A guard over the spinning weight of a child's toy, through which the child can watch it turn. The datum is the toy's flat top face, midway between two possible shaft places, which lie at y ±7.75 mm.
- The weight sweeps 16.25 mm round either shaft, up to 20.6 mm high, at 4,400 rpm.
- A motor tower stands inside: 23.3 mm in x, 33.8 mm in y, 12.5 mm high.
- Two 2.2 mm tapping screws from above, at x ±26, y 0.
- Arm hubs of 5.7 mm radius turn at (±32.5, −11) and (0, 45.3).
- No finger may get in, and a fall from 0.8 m mustn't crack it.
- Packed height under 35 mm. 100,000 a year.

It must be seen through and must survive falls. Clear polystyrene does the first but cracks, so I choose clarified polypropylene copolymer and mould it in a polished tool.

The plan is a slot with its ends centred on the two shaft places, so the clearance is the same in either. The outer radius is 21.7 mm at the foot and the wall 1.2 mm. The sides lean 3°, which lets the polished faces leave the mould without scuffing. At the height of the weight's top that still leaves about 3 mm round its sweep, and 3.7 mm above it. The total height is 25.5 mm. The top edge is rounded by 5 mm, so a fall doesn't land on a sharp corner.

A flange 3.3 mm wide lies flat on the toy's face and closes the gap to fingers. It grows into two ears for the screws and passes the nearest arm hubs with about 2 mm to spare.

CAD program (FreeCAD, mm):

```python
"""Dome."""

import math

import FreeCAD as App
import Part
from FreeCAD import Vector

WALL = 1.2
SEAT_PITCH = 15.5
DOME_SCREW_X = 26
TAPPING_HOLE = 2.4
DOME_R, DOME_H, DOME_DRAFT, DOME_ROUND = 21.7, 25.5, 3, 5
DOME_FLANGE, DOME_EAR_D = 3.3, 6


def slot_wire(pitch, r, z):
    """Slot outline along x, centred on the z axis."""
    x = pitch / 2
    a, b = Vector(-x, -r, z), Vector(x, -r, z)
    c, d = Vector(x, r, z), Vector(-x, r, z)
    return Part.Wire([
        Part.LineSegment(a, b).toShape(),
        Part.Arc(b, Vector(x + r, 0, z), c).toShape(),
        Part.LineSegment(c, d).toShape(),
        Part.Arc(d, Vector(-x - r, 0, z), a).toShape(),
    ])


def drafted_slot(pitch, r, height):
    """Slot standing on z = 0, narrowing upwards by the draft."""
    top_r = r - height * math.tan(math.radians(DOME_DRAFT))
    return Part.makeLoft([slot_wire(pitch, r, 0), slot_wire(pitch, top_r, height)], True, True)


def rounded_dome(r, height, radius):
    """Drafted slot along y with its top edges rounded."""
    body = drafted_slot(SEAT_PITCH, r, height)
    top_edges = [e for e in body.Edges if e.CenterOfMass.z > height - 0.01]
    body = body.makeFillet(radius, top_edges)
    return body.rotated(Vector(0, 0, 0), Vector(0, 0, 1), 90)


dome = rounded_dome(DOME_R, DOME_H, DOME_ROUND)

# flange with two screw ears
flange_r = DOME_R + DOME_FLANGE
flange = drafted_slot(SEAT_PITCH, flange_r, WALL).rotated(Vector(0, 0, 0), Vector(0, 0, 1), 90)
ears = drafted_slot(2 * DOME_SCREW_X, DOME_EAR_D / 2, WALL)

# the draft opens a small cone in each inner corner between flange and ear
neck = Part.makeBox(2 * flange_r, DOME_EAR_D, WALL, Vector(-flange_r, -DOME_EAR_D / 2, 0))
corner_r = WALL * math.tan(math.radians(DOME_DRAFT))
for x in (-flange_r, flange_r):
    for y in (-DOME_EAR_D / 2, DOME_EAR_D / 2):
        neck = neck.cut(Part.makeCone(0, corner_r, WALL, Vector(x, y, 0)))

flange = flange.multiFuse([ears, neck]).removeSplitter()
dome = dome.fuse(flange).removeSplitter()

room = rounded_dome(DOME_R - WALL, DOME_H - WALL, DOME_ROUND - WALL)
dome = dome.cut(room)

for x in (-DOME_SCREW_X, DOME_SCREW_X):
    dome = dome.cut(Part.makeCylinder(TAPPING_HOLE / 2, WALL + 2, Vector(x, 0, -1)))

result = dome.removeSplitter()
Part.show(result)
```
